- Fixed frame of a swivelling cassette stage. Datum: swivel axis, and the face that the bearing housing meets (z = 0, z toward the motor).
- Machine: three M6 posts on the motor side, radius 45.5 mm, at -90°, 30° and 150°.
- Gearhead: boss Ø24 x 3 mm on the axis; four M4 on a 70 mm pitch circle centred 10 mm off, toward 90°, the first at 45° about that centre.
- Bearing housing: bore Ø52.02, six M3 at radius 38.5 mm from 0°. Its bearing ends at z = -2; a Ø47 nut rises to z = 4 and the spindle's end to z = 4.5.
- Two swivel stops with M6 shanks, radius 52.5 mm, at 74.5° and 181.5°, locked by nuts from the motor side.
- Sensor brackets clamp on a Ø129 rim: radial M3 at z = 4, at 179.3°, 186.3°, 303.7° and 310.7°. A cable clip sits at 5°.
- Board bracket: M3 at radius 59 mm, at 218°, 250° and 260°.
- Load: 18 N m of tilt. 150 a year.

Gearhead and bearings must share one axis, so this is a turned part. Spigot, housing face and gearhead bore are cut in one chucking of 6061, and the holes are milled and drilled afterwards.

A Ø51.98 spigot, 1.5 mm high, enters the housing's bore with 0.04 mm of play and stops 0.5 mm short of the bearing. Inside it a Ø48.5 recess, up to z = 5.5, takes the nut and leaves 1 mm over the spindle's end. The 3.5 mm left above it holds the gearhead's 3 mm boss.

The plate is 9 mm thick. The blind M3 holes in the housing face go 7 mm deep with their tap drill, so the motor face stays closed there. The M6 and M4 threads run right through.

Each stop's nut lies in a Ø18 seat, 2.5 mm deep, wide enough for a ring spanner. Anodising protects the plate, with seats and threads masked for fit and earth contact.

CAD program (FreeCAD, mm):

```python
"""Motor plate. Its top face and three M6 holes take the host's levelling posts."""

import math
import FreeCAD as App
import Part
from FreeCAD import Vector

EDGE_BREAK = 0.3
SWIVEL = 90
MOTOR_PLATE_D = 129
MOTOR_PLATE_T = 9
MOUNT_HOLE_R = 45.5
MOUNT_HOLE_COUNT = 3
SPIGOT_H, RECESS_D, RECESS_DEEP, RIM_SCREW_Z = 1.5, 48.5, 5.5, 4
BEARING_D = 52
HOUSING_SCREW_R = 38.5
HOUSING_SCREW_COUNT = 6
SLIP = 0.04
RING_PLAY = 0.02
FRAME_BOLT_CIRCLE = 70
SHAFT_OFFSET = 10
BOSS_D = 24
STOP_ANGLE = 173
STOP_R = 54
STOP_PIN_D = 6
STOP_NOSE_D = 10
STOP_THROW = 1.5
STOP_HOLE_D, STOP_SEAT_D, STOP_SEAT_DEEP = 6.1, 18, 2.5  # the nut's seat takes a ring spanner
FLAG_ANGLE = 290
FLAG_R = 63.5
FLAG_W = 8
TRIP_ANGLE = 0.4  # the flag's edge cuts each beam so far before the stop
CARRIER_ANGLE = 14
CARRIER_SCREW_ARC = 7
BRACKET_SCREWS = [(59, 218), (59, 250), (59, 260)]
PLATE_CLIP_ANGLE = 5  # the cable clip, on the motor plate's rim
SMALL_M = 3  # housing, sensor brackets, board bracket and cable clip
FRAME_M = 4
MOUNT_M = 6
PITCH = {3: 0.5, 4: 0.7, 5: 0.8, 6: 1}
BLIND_THREAD = 6
OVERRUN = 1  # blind holes are cut from this far outside the face
SLIDING_SEAT_D = BEARING_D + RING_PLAY
STOP_BEYOND = 2 * math.degrees(math.asin((STOP_PIN_D + STOP_NOSE_D) / (4 * STOP_R)))
SENSOR_BEYOND = math.degrees(math.atan(FLAG_W / 2 / FLAG_R)) - TRIP_ANGLE
SIDES = (-1, 1)
FLIP = App.Rotation(Vector(1, 0, 0), 180)


def polar(radius, angle):
    return radius * math.cos(math.radians(angle)), radius * math.sin(math.radians(angle))


def bolt_circle(radius, count, start):
    return [polar(radius, start + 360 * k / count) for k in range(count)]


def turn(angle):
    return App.Placement(Vector(0, 0, 0), App.Rotation(Vector(0, 0, 1), angle))


def stations(angle, beyond):
    """Just past both ends of the way of what stands at that angle: home, then facing the robot."""
    return [turn(angle + beyond), turn(angle - SWIVEL - beyond)]


FRAME_HOLES = bolt_circle(FRAME_BOLT_CIRCLE / 2, 4, 45)
MOUNT_HOLES = bolt_circle(MOUNT_HOLE_R, MOUNT_HOLE_COUNT, -90)
HOUSING_SCREWS = bolt_circle(HOUSING_SCREW_R, HOUSING_SCREW_COUNT, 0)
STOPS = [station.multVec(Vector(STOP_R - STOP_THROW, 0, 0)) for station in stations(STOP_ANGLE, STOP_BEYOND)]
CARRIERS = stations(FLAG_ANGLE, SENSOR_BEYOND + CARRIER_ANGLE)
RIM = App.Placement(Vector(MOTOR_PLATE_D / 2, 0, RIM_SCREW_Z), App.Rotation(Vector(0, 1, 0), 90))  # in the motor plate; z points outward
CARRIER_SCREWS = [carrier * turn(side * CARRIER_SCREW_ARC / 2) * RIM for carrier in CARRIERS for side in SIDES]
PLATE_CLIP_SCREW = turn(PLATE_CLIP_ANGLE) * RIM
GEARHEAD_SCREWS = [(x, y + SHAFT_OFFSET) for x, y in FRAME_HOLES]
UNDERSIDE_SCREWS = HOUSING_SCREWS + [polar(*at) for at in BRACKET_SCREWS]


def blind_hole(d, depth):
    return Part.makeCylinder(d / 2, depth + OVERRUN, Vector(0, 0, -depth))


def tapped_hole(d, depth):
    """A blind thread; the tap drill goes two pitches further."""
    return blind_hole(d, depth).fuse(blind_hole(d - PITCH[d], depth + 2 * PITCH[d]))


def rims(part, d, z):
    """The circular edges of that diameter at that height."""
    return [e for e in part.Edges if isinstance(e.Curve, Part.Circle)
            and abs(e.Curve.Radius - d / 2) < 0.001 and abs(e.Curve.Center.z - z) < 0.001]


plate = Part.makeCylinder(MOTOR_PLATE_D / 2, MOTOR_PLATE_T)
plate = plate.fuse(Part.makeCylinder((SLIDING_SEAT_D - SLIP) / 2, SPIGOT_H, Vector(0, 0, -SPIGOT_H)))
plate = plate.cut(Part.makeCylinder(RECESS_D / 2, RECESS_DEEP + SPIGOT_H, Vector(0, 0, -SPIGOT_H)))
plate = plate.cut(Part.makeCylinder(BOSS_D / 2, MOTOR_PLATE_T + SPIGOT_H, Vector(0, 0, -SPIGOT_H)))
plate = plate.removeSplitter()
plate = plate.makeChamfer(EDGE_BREAK, rims(plate, MOTOR_PLATE_D, 0) + rims(plate, MOTOR_PLATE_D, MOTOR_PLATE_T)
                          + rims(plate, BOSS_D, MOTOR_PLATE_T) + rims(plate, SLIDING_SEAT_D - SLIP, -SPIGOT_H))

holes = []
for x, y in MOUNT_HOLES:
    holes.append(Part.makeCylinder(MOUNT_M / 2, MOTOR_PLATE_T, Vector(x, y, 0)))
    holes.append(Part.makeCone(MOUNT_M / 2, MOUNT_M / 2 + EDGE_BREAK, EDGE_BREAK, Vector(x, y, MOTOR_PLATE_T - EDGE_BREAK)))
for x, y in GEARHEAD_SCREWS:
    holes.append(Part.makeCylinder(FRAME_M / 2, MOTOR_PLATE_T, Vector(x, y, 0)))
for stop in STOPS:
    holes.append(Part.makeCylinder(STOP_HOLE_D / 2, MOTOR_PLATE_T, stop))
    holes.append(Part.makeCylinder(STOP_SEAT_D / 2, STOP_SEAT_DEEP, stop + Vector(0, 0, MOTOR_PLATE_T - STOP_SEAT_DEEP)))
for at in [App.Placement(Vector(x, y, 0), FLIP) for x, y in UNDERSIDE_SCREWS] + CARRIER_SCREWS + [PLATE_CLIP_SCREW]:
    holes.append(tapped_hole(SMALL_M, BLIND_THREAD).transformed(at.toMatrix()))

result = plate.cut(holes).removeSplitter()
Part.show(result)
```
